Between the shoulder and elbow of a 5 kg robot arm, this tube joins two end fittings whose shoulders stand 216 mm apart. Each fitting enters it with a bonded spigot, 80.85 mm in diameter and 25 mm long, and a 3 mm radial pin, 5.5 mm from the shoulder, that stands 1.3 mm proud of the spigot; both pins must end up in line. Wires run through the middle, the covers at both ends have Ø93 necks, a hard stop bends the tube with up to 280 N m, and 4,000 are made a year.

A straight link of constant section is cheapest as a length of 6061 tube with its ends machined, and 4,000 a year would not repay a casting die. It is 90 mm outside, just narrower than the covers' necks, with a 5 mm wall.

Each end is bored to 81 mm for a depth of 26 mm. That leaves a 0.075 mm glue line and 1 mm beyond the spigot, so the tube seats on the shoulder and not on the spigot's end. If the glue alone carries the bending of a hard stop, it is sheared along the tube with up to 280,000 / (π × 40.4² × 25) = 2.2 MPa; as a torque, 280 N m would shear it with 280,000 / (40.4 × 6,350) = 1.1 MPa. A structural epoxy holds 15 MPa or more on well-prepared bare aluminium.

The bored end is the weaker section, and bending there gives 280,000 / 24,600 = 11 MPa.

A keyway in each end, 7.4 mm long and 2.4 mm deep, takes the pin while 2.1 mm of wall remains outside it. The two are milled in line, so they set the angle between the joints while the glue cures. The tube is then painted outside, before bonding, with its ends plugged: paint in the sockets would take up the glue line, and the epoxy would hold only as well as the paint.

The model, in CadQuery:

```python
"""Upper arm tube."""

import cadquery as cq

UPPER_ARM = 408
SLIP = 0.04
LEAD_IN = 0.4
PIN_D = 3  # dowels that clock the arm ends and the tool
RECESS = 5
BRANCH = 70
UPPER_TUBE_D, UPPER_TUBE_WALL, UPPER_SOCKET_D, SOCKET_DEPTH = 90, 5, 81, 25  # wall and socket
FLARE_HEIGHT = 31
UPPER_TUBE_LENGTH = UPPER_ARM - 2 * (BRANCH - RECESS + FLARE_HEIGHT)
KEYWAY_DEPTH, KEYWAY_LENGTH = 2.4, 7.4


def arm_tube(d, wall, socket_d, length):
    depth = SOCKET_DEPTH + 1
    r, socket_r, bore_r = d / 2, socket_d / 2, d / 2 - wall
    step = (socket_d - 2 * bore_r) / 5  # lead-in from the socket to the bore
    outside = [(r - LEAD_IN, 0), (r, LEAD_IN), (r, length - LEAD_IN), (r - LEAD_IN, length)]
    inside = [
        (socket_r + LEAD_IN, length), (socket_r, length - LEAD_IN), (socket_r, length - depth),
        (bore_r + step, length - depth), (bore_r, length - depth - step),
        (bore_r, depth + step), (bore_r + step, depth),
        (socket_r, depth), (socket_r, LEAD_IN), (socket_r + LEAD_IN, 0),
    ]
    tube = cq.Workplane("XZ").polyline(outside + inside).close().revolve(360, (0, 0, 0), (0, 1, 0))

    # both keyways lie in line
    keyway = (
        cq.Workplane("XY")
        .box(2 * KEYWAY_DEPTH, PIN_D + SLIP, KEYWAY_LENGTH, centered=(True, True, False))
        .edges("|Z").fillet(1.3)
        .translate((socket_r, 0, 0))
    )
    return tube.cut(keyway).cut(keyway.translate((0, 0, length - KEYWAY_LENGTH)))


result = arm_tube(UPPER_TUBE_D, UPPER_TUBE_WALL, UPPER_SOCKET_D, UPPER_TUBE_LENGTH)
```
